- On a gantry, an energy chain brings cables to a saddle that travels sideways. This arm holds the chain's moving end.
- Datum: the top of the saddle's 6 mm motor shelf, midway between the two M4 screws that hold the shelf, 20 mm to either side. The arm may share these screws.
- The chain's end bracket needs a level face 32 mm up. Its two M3 screws come from above, 36.5 mm back and 5 mm to either side.
- The chain's lower run lies beneath: 13 to 31 mm back, up to 6 mm high. It must pass freely.
- The cables leave the chain to the left. A tie mount, 12 x 12 mm, holds them 60 mm left and 22 mm back, on the same level face.
- A motor stands more than 13 mm ahead of the screws.
- The cross drive moves at most 10 N, so the chain pulls sideways with no more. It pulls at its mid-height, 8 mm above the level face.
- One per machine, 150 a year.

The chain's end sits 32 mm above the shelf and behind it, over the chain's own lower run. A Z-shaped sheet makes that step in one piece: 2 mm DC01, laser-cut, bent twice, tapped and zinc-plated.

- **Foot:** it lies under the shelf's own M4 screws, through 4.5 mm holes, so the shelf needs no more threads. It ends 7 mm ahead of them, clear of the motor.
- **Wall:** its rear face is 10.5 mm back, 2.5 mm short of the lower run.
- **Top:** it reaches 41.5 mm back, 5 mm past the chain's screws. These have threads in the sheet, four turns each, so nobody has to hold a nut above the moving chain.
- **Width:** 94 mm. It runs 68 mm to the left, which puts the whole tie mount on the top, and 26 mm to the right, past the second screw.
- **Load:** the chain pulls 8 mm above the top, so 10 N at 40 mm height is 400 N mm. Over screws 40 mm apart that is 10 N each.

The model, in build123d:

```python
"""Chain arm. Stands on the motor shelf, under its screws, and carries the moving end of the cross chain."""

from collections import namedtuple
from build123d import *

CLEAR = {3: 3.4, 4: 4.5, 5: 5.5}
BAND_Y = 119
BAND_W = 46
Guide = namedtuple("Guide", "rail_w rail_h pitch seat length width height gap holes thread")
MGN12H = Guide(12, 8, 25, 3.5, 45.4, 27, 13, 3, (20, 20), 4)
BLOCK_H = MGN12H.height
SHEET_T, BEND_R = 2, 1
CROSS_T = 10
CROSS_Y = BAND_Y + BAND_W / 2
SADDLE_T = 8
SHELF_T = 6
SHELF_SCREWS = (-20, 20)
SADDLE_Y = CROSS_Y - BLOCK_H
HEAD_X = 92
Chain = namedtuple("Chain", "across fixed moving bend radius")
CROSS_CHAIN = Chain(CROSS_Y + CROSS_T / 2, 0, HEAD_X, 162, 20)
CHAIN_WALL = 2
LINK_SCREWS = [(-5, 14.5), (5, 14.5)]
ARM_ENDS = (-26, 68)
ARM_H = 2 * CROSS_CHAIN.radius - CHAIN_WALL - SHELF_T
ARM_KNEE = 9.5
ARM_SCREWS = [(CROSS_CHAIN.across + y - SADDLE_Y + SADDLE_T / 2, x) for x, y in LINK_SCREWS]
BACK = (0, 1, 0)


def drill(points, d, depth=None, z=0, face=None):
    """Holes in the part being built, from height z or from a face; a thread is drawn at its major diameter."""
    with Locations(face or Plane.XY.offset(z)), Locations(*points):
        Hole(d / 2, depth)


def folded(*middle):
    """The section of a bent sheet, from its middle line."""
    with BuildSketch() as section:
        with BuildLine():
            FilletPolyline(*middle, radius=BEND_R + SHEET_T / 2)
        trace(line_width=SHEET_T)
    return section.sketch


low, high = SHEET_T / 2, ARM_H - SHEET_T / 2
with BuildPart() as arm:
    with BuildSketch(Plane.XZ.offset(-ARM_ENDS[0])):
        add(folded((-7, low), (ARM_KNEE, low), (ARM_KNEE, high), (ARM_SCREWS[0][0] + 5, high)))
    extrude(amount=ARM_ENDS[1] - ARM_ENDS[0], dir=BACK)
    drill([(0, y) for y in SHELF_SCREWS], CLEAR[4])
    drill(ARM_SCREWS, 3)

result = arm.part
```
